Needed: an adjustable stop that sets the bearing preload of a small motor from its front. Positions are from the mounting face, positive inward.

1. The housing has an M18 × 0.75 thread from −2 to 2.4. Nothing may stand out beyond −2.
2. The bearing's front face is at 3.8. Its outer race spans 16.3 to 19 mm diameter.
3. Between them lies a coned spring, 18.8 × 10.6 × 0.4 mm, free height 0.9. It gives about 50 N when pressed to 0.78, with its inner edge toward this part.
4. Pulls of up to 330 N must pass to the housing after no more than 0.03 mm of movement, without crushing the spring flat.
5. A 10 mm sleeve turns inside from position 2 inward, and a 6.35 mm screw slides through.
6. It is set by hand from the front, then locked.

The yearly need is 30,000.

A spring alone would give way under 330 N, so the ring has two faces: a seat for the spring and a rim that stops it. The rim stands 0.27 mm above the seat and begins at 16.6 mm diameter, opposite the bearing's outer race. A hard pull lays the spring on it and goes straight into the thread.

The ring is screwed in until the rim lands, then turned back 10°, which is 0.02 mm. The preload therefore depends on the rim's height. This is held to ±0.015 mm by finishing rim and seat with one tool in one pass.

Free-cutting brass C360 suits that turning and runs well in an aluminium thread. The ring is 5 mm long, and its 11 mm bore clears the sleeve by 0.5 mm all round. Two holes, 1.5 mm wide, 2 deep and 14.2 apart, take a pin spanner.

The part in build123d (millimetres):

```python
"""Preload ring. Its outer face is on z = 0. The spring bears beside the bore, and on the stop rim when the load pulls."""

from build123d import *

LEAD_IN = 0.3
RING_THREAD = 18
RING_BORE = 11
RING_L = 5
STOP_D, STOP_H = 16.6, 0.27  # the rim, behind the outer race
RING_CHAMFER = 0.5
SPANNER_D, SPANNER_DEPTH, SPANNER_SPAN = 1.5, 2, 14.2  # for a pin spanner


def section(points):
    """A half section (radius, z), to be revolved about z."""
    with BuildSketch(Plane.XZ) as sketch:
        Polygon(*points, align=None)
    return sketch.sketch


r, bore, seat = RING_THREAD / 2, RING_BORE / 2, RING_L - STOP_H
with BuildPart() as ring:
    revolve(section([(bore, LEAD_IN), (bore + LEAD_IN, 0), (r - RING_CHAMFER, 0), (r, RING_CHAMFER), (r, RING_L - RING_CHAMFER),
                     (r - RING_CHAMFER, RING_L), (STOP_D / 2, RING_L), (STOP_D / 2 - STOP_H, seat), (bore, seat)]), Axis.Z)
    with Locations(Plane.XY.reverse()), GridLocations(SPANNER_SPAN, 0, 2, 1):
        Hole(SPANNER_D / 2, SPANNER_DEPTH)

result = ring.part
```
